Design the outer half of the joint by which a drone's rotor arm folds down 90°. From the centre of the butt face, x outward and z up, it holds a carbon tube 37.9 mm outside and 35 inside, whose end lies at x = 8 and which has 4.2 mm holes through both sides at x = 39; leads pass down the middle, and a sealing ring about 39 mm across presses on the butt face. The pin's axis lies across the arm at x = 3, z = -30, in a fork 12.4 mm wide, with an 8 mm bush 12 mm long; folded, the arm must stop on a land of the fork's floor, 7 mm from that axis and 5 to 10 mm below it (above the land the floor lies 7.5 mm away), and open, a latch whose underside lies at z = 33.5 drops a hook 9 mm wide to z = 28.5 with its face at x = 8.05. Full thrust is 235 N upward at x = 518, which can load the pin with 4.0 kN; make 3,000 a year for wet, dirty use.

Lift closes the butt faces: they take the push over a broad area, and the tongue takes an equal pull at the pin below. I mill the part from a length of 6061-T6 extrusion whose section already has the band, the catch and the tongue's stock.

The tongue is 12 mm wide, with 3 mm of metal round the bush, save at the inside corner where its top meets the butt face: there 1.8 mm is left. Half of the 4.0 kN over 1.8 x 12 mm2 is 93 MPa, against a yield of about 240 MPa for 6061-T6. Its flat underside lies 7 mm from the pin and becomes the stop at 90 degrees, so no separate stop is needed.

The tube sits 68 mm deep. Two short screws in the sleeve's flats enter its holes and set its angle; then two M4 screws pinch the slit sleeve. No screw crosses the bore, and the leads pass a 32 mm opening with a broken edge.

The catch is 7.5 mm long and ends short of the hook. An M4 set screw in it takes up the last play, so the milling there needn't be exact.

CAD program (CadQuery, mm):

```python
"""Outer hinge."""

import math
import cadquery as cq

CLEAR = {3: 3.4, 4: 4.5, 5: 5.5, 6: 6.6}
LEAD_IN = 0.4
TUBE_D = 38
SLEEVE_D, SLEEVE_FLATS, SLEEVE_L, SEAT_STOP, CABLE_BORE = 44, 43, 76, 8, 32
BAND_L, BAND_W, BAND_TOP, KEEL, BAND_CORNER = 13, 48, 24, -22.5, 20
PINCH_W, PINCH_DEPTH, PINCH_L, PINCH_FILLET, PINCH_Z, PINCH_X = 18, 30, 32, 8.5, -25.5, (52, 68)
SLIT_W, SLIT_R, SLIT_Z, SLIT_END, SPOT_D = 1.5, 20, -37.5, 36, 8
KEY_X = 39
PIVOT = (3, -30)
KNUCKLE_R = 7
FORK_W = 24
TONGUE_W = 12
BUSH_D = 8
SIDE_FILLET = 4.2
TONGUE_TOP = -25
TONGUE_LEAD = (1.5, 0.6)
BORE_CHAMFER = 0.6
STOP_Z = PIVOT[1] - (BAND_L - PIVOT[0])  # the fork's floor reaches as far down as the hanging arm's heel
LATCH_PIVOT = (-6.5, 29.5)
CHEEK_W = 20
CHEEK_TOP = 38
CATCH_L = 7.5
CATCH_TOP = 33
CATCH_SCREW = 4
CATCH_SCREW_Z = LATCH_PIVOT[1] - 0.5


def bar(x, width, z):
    """A block that is centred on y = 0."""
    return (
        cq.Workplane("YZ", origin=(x[0], 0, (z[0] + z[1]) / 2))
        .rect(width, z[1] - z[0])
        .extrude(x[1] - x[0])
    )


def hinge_band():
    """The extrusion that both halves are cut from."""
    return (
        bar((0, BAND_L), BAND_W, (KEEL, BAND_TOP))
        .edges("|X")
        .fillet(BAND_CORNER)
        .union(bar((0, BAND_L), CHEEK_W, (0, CHEEK_TOP)))
        .union(bar((0, BAND_L), FORK_W, (STOP_Z, 0)))
    )


def sleeve():
    x = (BAND_L, SLEEVE_L)
    return (
        cq.Workplane("YZ", origin=(BAND_L, 0, 0))
        .circle(SLEEVE_D / 2)
        .extrude(SLEEVE_L - BAND_L)
        .intersect(bar(x, SLEEVE_FLATS, (-SLEEVE_D, SLEEVE_D)))
        .union(bar(x, PINCH_W, (-PINCH_DEPTH, 0)))
        .edges("|X")
        .edges(cq.selectors.BoxSelector((BAND_L, -PINCH_W, -SLEEVE_D / 2), (SLEEVE_L, PINCH_W, 0)))
        .fillet(PINCH_FILLET)
    )


def outer_side():
    """A tongue with a square heel below, and the latch's catch on top."""
    crest = PIVOT[1] + KNUCKLE_R * math.tan(math.radians(22.5))
    slope = KNUCKLE_R * math.sqrt(0.5)
    return (
        cq.Workplane("XZ")
        .moveTo(SLEEVE_L, BAND_TOP)
        .lineTo(SLEEVE_L, -PINCH_DEPTH)
        .lineTo(SLEEVE_L - PINCH_L, -PINCH_DEPTH)
        .lineTo(SLEEVE_L - PINCH_L, KEEL - SIDE_FILLET)
        .tangentArcPoint((-SIDE_FILLET, SIDE_FILLET))
        .lineTo(BAND_L + SIDE_FILLET, KEEL)
        .tangentArcPoint((-SIDE_FILLET, -SIDE_FILLET))
        .lineTo(BAND_L, low)
        .lineTo(PIVOT[0], low)
        .threePointArc((back, PIVOT[1]), (PIVOT[0] - slope, PIVOT[1] + slope))
        .lineTo(0, crest - back)
        .lineTo(0, CATCH_TOP - 2)
        .tangentArcPoint((2, 2))
        .lineTo(CATCH_L - 1.5, CATCH_TOP)
        .tangentArcPoint((1.5, -1.5))
        .lineTo(CATCH_L, BAND_TOP)
        .close()
        .extrude(BAND_W / 2 + 1, both=True)
    )


def sleeve_seat():
    """The cable bore and the tube's seat, with a broken edge where the leads cross the butt face."""
    return (
        cq.Workplane("XY")
        .polyline([
            (0, 0),
            (0, CABLE_BORE / 2 + BORE_CHAMFER),
            (BORE_CHAMFER, CABLE_BORE / 2),
            (SEAT_STOP, CABLE_BORE / 2),
            (SEAT_STOP, TUBE_D / 2),
            (SLEEVE_L - LEAD_IN, TUBE_D / 2),
            (SLEEVE_L, TUBE_D / 2 + LEAD_IN),
            (SLEEVE_L, 0),
        ])
        .close()
        .revolve(360, (0, 0, 0), (1, 0, 0))
    )


def slit():
    """What the slitting saw takes between two places of its arbor."""
    start, end = SLIT_END, SLEEVE_L + SLIT_R
    return (
        cq.Workplane("XZ")
        .center((start + end) / 2, SLIT_Z)
        .slot2D(end - start + 2 * SLIT_R, 2 * SLIT_R)
        .extrude(SLIT_W / 2, both=True)
    )


def cross_holes(places, d, depth, y=0):
    """Holes at (x, z) that start at y and run towards -y, or towards +y if the depth is negative."""
    return cq.Workplane("XZ", origin=(0, y, 0)).pushPoints(places).circle(d / 2).extrude(depth)


def tongue_flank():
    """What is cleared beside the tongue on its +y side, with a lead-in."""
    half, end = TONGUE_W / 2, BAND_L + SIDE_FILLET + 1
    return (
        cq.Workplane("XY", origin=(0, 0, low))
        .polyline([
            (back, half - TONGUE_LEAD[1]),
            (back + TONGUE_LEAD[0], half),
            (end, half),
            (end, FORK_W),
            (back, FORK_W),
        ])
        .close()
        .extrude(KEEL - low)
    )


back, low = PIVOT[0] - KNUCKLE_R, PIVOT[1] - KNUCKLE_R
pinch = [(x, PINCH_Z) for x in PINCH_X]

hinge = (
    hinge_band()
    .union(sleeve())
    .union(bar((back, 0), TONGUE_W, (low, TONGUE_TOP)))
    .intersect(outer_side())
    .cut(sleeve_seat())
    .cut(slit())
)

# Clear in the +y lug, with a seat for the head, and tapped in the other.
hinge = (
    hinge.cut(cross_holes(pinch, CLEAR[4], -PINCH_W))
    .cut(cross_holes(pinch, 4, PINCH_W))
    .cut(cross_holes(pinch, SPOT_D, -PINCH_W, y=PINCH_W / 2))
    .cut(cross_holes([(KEY_X, 0)], 4, 2 * BAND_W, y=BAND_W))
)

hinge = (
    hinge.cut(tongue_flank())
    .cut(tongue_flank().mirror("XZ"))
    .cut(cross_holes([PIVOT], BUSH_D, 2 * FORK_W, y=FORK_W))
    .cut(cq.Workplane("YZ").center(0, CATCH_SCREW_Z).circle(CATCH_SCREW / 2).extrude(CATCH_L))
)

result = hinge
```
